Inside a damper's reservoir, one bolt clamps a valve stack and also forms the seat for an adjusting needle. Heights are from the floor of the cup that holds the stack.

The stack has 12 mm bores and stands 12.15 mm high; its top ring is 16 mm across. Below the floor is an M12 × 1 tapped hole, 13 mm deep. The needle comes up from beneath. When shut, its cone is 5 mm across at −12 mm and narrows to 2 mm at −9 mm. Oil that passes the needle must leave through the bolt. A piston may come down to +18 mm, so stay below that.

Fast oil lifts the stack with up to 25 bar over a 36 mm circle, about 2.5 kN. Clean oil throughout; 20,000 a year.

The bolt is a clamp, a pipe and a valve seat in one. At this volume I cold head it from C10C steel and roll the thread. Then I face the tip to length from under the head and drill and ream the bore, because the tip's position sets where the needle shuts.

The shank is 23.15 mm long: 12.15 mm through the stack and 11 mm into the base. There the needle's cone is 4 mm across, so the bore is 4 mm and its edge is the seat. The shank is 11.9 mm in diameter, to centre the stack.

The thread keeps about 83 mm² round the bore, so 2.5 kN adds at most about 30 MPa. The hexagon head is 18 mm across flats and 4 mm high. Its top is at 16.15 mm, 1.85 mm below the piston's lowest position.

The part in FreeCAD (millimetres):

```python
"""Seat bolt. It is built from z = 0 under the head, 12.15 above the cup's floor, with the shank downward.

The sizes that end in _Z count from 13 below the cup's floor instead.
"""

import math

import FreeCAD as App
import Part
from FreeCAD import Vector

SPIGOT_PLAY = 0.1
CUP_D = 36
CUP_Z = 13
SEAT_D = 4
SEAT_IN = 11
HEAD_AF = 18
HEAD_H = 4
VALVE = (CUP_D - 0.1, 8, 6, 4, 13, 1.5)
STUB_D = 12
CLAMP_T = 1
THIN, THICK = 0.15, 0.2
VALVE_STACK = (32, 32, 32, 28, 28)
SEAT_Z = CUP_Z - SEAT_IN
VALVE_Z = CUP_Z + 2 * CLAMP_T + THIN
HEAD_Z = VALVE_Z + VALVE[1] + len(VALVE_STACK) * THICK + CLAMP_T
SEAT_L = HEAD_Z - SEAT_Z

head_r = HEAD_AF / math.cos(math.pi / 6) / 2
corners = [
    Vector(head_r * math.cos(i * math.pi / 3), head_r * math.sin(i * math.pi / 3), 0)
    for i in range(6)
]
head = Part.Face(Part.makePolygon(corners + corners[:1])).extrude(Vector(0, 0, HEAD_H))
shank = Part.makeCylinder((STUB_D - SPIGOT_PLAY) / 2, SEAT_L, Vector(0, 0, -SEAT_L))
bore = Part.makeCylinder(SEAT_D / 2, SEAT_L + HEAD_H + 2, Vector(0, 0, -SEAT_L - 1))
bolt = head.fuse(shank).cut(bore).removeSplitter()

result = bolt
Part.show(result)
```
